In a telescopic boom, the inner section slides on plastic pads just inside the outer tube's mouth. The pads push the tube's thin walls outward. This part stiffens the mouth.

Requirements:
- The outer tube is 120 x 160 mm with a 5 mm wall and 10 mm outside corner radii, in weldable structural steel.
- The inner section and its pads fill the mouth, so nothing may reach inside the tube.
- Heads of the pads' screws stand on the outside of all four walls. The last 30 mm before the mouth are free of them.
- With the boom fully out, the lower pads carry about 6 kN at rest, and more on rough ground.
- It must go on without forcing. Each batch of tube is measured before this part is cut.
- Outdoor use, painted with the boom.

The yearly number is 60.

The pads try to bow the walls outward, so the stiffener should be a closed frame all round the outside. A frame cut in one piece from plate has no joints at the corners, which must carry the bending from the loaded lower side into the upright ones.

It is laser-cut from 10 mm S355, the same steel as the tube, and welded on. It takes up a third of the 30 mm that is free of screw heads, which leaves room for a weld on both faces. The rim is 15 mm wide all round, so the frame measures 150 x 190 mm outside. At 15 mm deep against the wall's 5 mm, it is far stiffer than the wall against bowing.

The opening is 0.2 mm larger than the tube each way, and its corners follow the tube's 10 mm radius. It slides on by hand and sits close enough for a sound weld. The outer corners are rounded to 6 mm.

CAD program (FreeCAD, mm):

```python
"""Boom collar."""

import FreeCAD as App
import Part
from FreeCAD import Vector

BOOM = (120, 160, 5)  # rectangular hollow section: width, height, wall
COLLAR_T = 10
COLLAR_RIM = 15
COLLAR_PLAY = 0.2


def rounded_plate(width, height, radius):
    """A plate of the collar's thickness, centred on the Z axis, with rounded corners."""
    plate = Part.makeBox(width, height, COLLAR_T, Vector(-width / 2, -height / 2, 0))
    corners = [e for e in plate.Edges if abs(e.CenterOfMass.z - COLLAR_T / 2) < 1e-6]
    return plate.makeFillet(radius, corners)


w, h, wall = BOOM

collar = rounded_plate(w + 2 * COLLAR_RIM, h + 2 * COLLAR_RIM, 6)
opening = rounded_plate(w + COLLAR_PLAY, h + COLLAR_PLAY, 2 * wall)

result = collar.cut(opening)
Part.show(result)
```
